Along the right side of a low cart, removable panels close the space between the frame and the floor. This panel covers from the cart's middle to 635 mm forward, with a neighbouring panel at each end. It must end 50 mm above the floor and fit under a side member whose lower edge is at 344 mm. Behind it are rails 30 mm high along the top and bottom, with M6 threads 13 mm from each end of the bay and at its middle, at heights of 62 and 332 mm. Its outside should be flush with the side member, 2 mm in front of the rails. It takes a 200 N shove from a hand or knee, and comes off for service. 100 are wanted each year.

The 2 mm step in front of the rails sets the thickness, so the panel is a flat blank of 2 mm DC01 sheet, laser-cut and painted. It measures 634 x 293.5 mm: 0.5 mm is left at each end and at the top, so that coated panels don't rub or bind.

Between the rails 234 mm is unsupported. A 200 N shove on a strip 200 mm wide gives 200 x 234 / 4 / 133 mm³ = 88 MPa, so the sheet needs no folded edges. Without folds it also lies flat on the rails.

Six 6.6 mm holes take the M6 screws. At 2.9 kg, one person can hold the panel while fitting them. There is also a spare 8 mm hole, 238 mm forward of the cart's middle and 269 mm above the floor.

The part in FreeCAD (millimetres):

```python
"""Right middle skirt.

x points forward from the panel's middle, which is 317.5 mm forward of the cart's; y is the height above the floor, and z points out of the cart from the rails' face.
"""

import FreeCAD as App
import Part
from FreeCAD import Vector

HEIGHT = 450
CLEARANCE = 50
BAND_H = 100
DECK_T = 6
TOP = HEIGHT - DECK_T
BAND_LOW = TOP - BAND_H
SKIRT_T, SKIRT_GAP, SCREW_EDGE, SCREW_END = 2, 0.5, 12, 13
SEAM = 635
SCREW_ZS = (CLEARANCE + SCREW_EDGE, BAND_LOW - SCREW_EDGE)
SPARE_HOLE, SPARE_D = (238, 269), 8
CLEAR = {3: 3.4, 4: 4.5, 5: 5.5, 6: 6.6, 8: 9, 10: 11, 12: 13.5}  # clearance holes by thread


def screw_row(seams):
    """Each skirt has a screw at both ends and in the middle of an edge."""
    return [u for a, b in zip(seams, seams[1:]) for u in (a + SCREW_END, (a + b) / 2, b - SCREW_END)]


def hole(x, y, diameter):
    return Part.makeCylinder(diameter / 2, SKIRT_T + 2, Vector(x, y, -1))


def skirt_panel(start, end):
    length = end - start
    panel = Part.makeBox(
        length - 2 * SKIRT_GAP,
        BAND_LOW - CLEARANCE - SKIRT_GAP,
        SKIRT_T,
        Vector(-length / 2 + SKIRT_GAP, CLEARANCE, 0),
    )
    screws = [hole(u, z, CLEAR[6]) for u in screw_row((-length / 2, length / 2)) for z in SCREW_ZS]
    return panel.cut(screws)


skirt = skirt_panel(0, SEAM)
skirt = skirt.cut(hole(SPARE_HOLE[0] - SEAM / 2, SPARE_HOLE[1], SPARE_D))

result = skirt
Part.show(result)
```
